This board closes one end of an accordion's treble case and anchors a steel strap lug. Measured from the bellows edge, the case is 50 mm wide. The front and back boards stand 138 mm apart inside, with rebates 9 mm wide and 3 mm deep for this board, and a 4 mm soundboard starts at 8 mm and runs 3 mm into every wall. The lug is 2.5 mm thick and 28 mm wide with 3 mm corners. It is centred 18 mm behind the board's middle, starts at 17 mm and runs out past the case. Its two M4 countersunk bolts sit at 25 and 40 mm, with their heads outside and flush, and a grille passes over the lug, so it may not rise above the board's inner face. The strap pulls 80 N up or down at 81 mm; 300 boards are needed a year.

The board has to seal the case and hold a lug that tries to lever itself out. I use 9 mm maple, routed and painted, 144 mm long so that it fills both rebates. A groove 4 mm wide and 3 mm deep takes the soundboard.

The lug lies in a pocket 2.5 mm deep, which brings it flush with the inner face. The pocket has 0.4 mm of play on each side and runs out through the outer edge. It leaves 6.5 mm of wood under the lug.

An upward pull pivots the lug about its inner end. The bolt at 40 mm then carries about 200 N. Its 9 mm countersunk head bears on some 48 mm² of maple, about 4 MPa, and 4.2 mm of wood remains below the cone. The bolt holes are 4.5 mm, drilled in a jig from the outside.

The model, in CadQuery:

```python
"""Treble bottom, drawn upside down: z = 0 is its outer face, y runs from the bellows edge and x to the rear from the board's middle."""

import cadquery as cq

DEPTH = 156
BASS_W, TREBLE_W, FRAME_W, JOINT = 48, 50, 39.5, 2
WALL, REBATE, PLY = 9, 3, 4
PLAY = 0.4  # on each side of a piece that drops into its place
TREBLE_GROOVE = 8  # from the joint to the soundboard
BOLT_CLEAR = 4.5
BOLT_SINK = 9
FOLDS = 16
FOLD_PITCH = 4.25
PLEAT_W = 4
BASS_FRAME = BASS_W + JOINT
FOLDS_FROM = BASS_FRAME + FRAME_W
FOLDS_TO = FOLDS_FROM + FOLDS * FOLD_PITCH + PLEAT_W
TREBLE_FRAME = FOLDS_TO + FRAME_W
TREBLE_CASE = TREBLE_FRAME + JOINT
TREBLE_END = TREBLE_CASE + TREBLE_W
INSIDE_D = DEPTH - 2 * WALL
BRACKET_T = 2.5
BRACKET_R = 3
LUG_FROM = 220
LUG_Y = 18
LUG_W = 28
LUG_BOLTS = (228, 243)

LUG_SEAT = (LUG_Y, TREBLE_W + BRACKET_R, LUG_W + 2 * PLAY, 2 * (TREBLE_END + BRACKET_R + PLAY - LUG_FROM), BRACKET_R + PLAY)  # place, size, radius
LUG_HOLES = [(LUG_Y, x - TREBLE_CASE) for x in LUG_BOLTS]

length = INSIDE_D + 2 * REBATE
x, y, seat_w, seat_h, seat_r = LUG_SEAT

groove = (
    cq.Workplane("XY")
    .box(length, PLY, REBATE, centered=(True, False, False))
    .translate((0, TREBLE_GROOVE, -WALL))
)
seat = (
    cq.Workplane("XY")
    .box(seat_w, seat_h, BRACKET_T, centered=(True, True, False))
    .edges("|Z")
    .fillet(seat_r)
    .translate((x, y, -WALL))
)

board = (
    cq.Workplane("XY")
    .box(length, TREBLE_W, WALL, centered=(True, False, False))
    .translate((0, 0, -WALL))
    .cut(groove)
    .cut(seat)
)

result = (
    board.workplane(origin=(0, 0, 0))
    .pushPoints(LUG_HOLES)
    .cskHole(BOLT_CLEAR, BOLT_SINK, 90)
) if False else (
    cq.Workplane("XY")
    .add(board.val())
    .pushPoints(LUG_HOLES)
    .cskHole(BOLT_CLEAR, BOLT_SINK, 90)
)
```
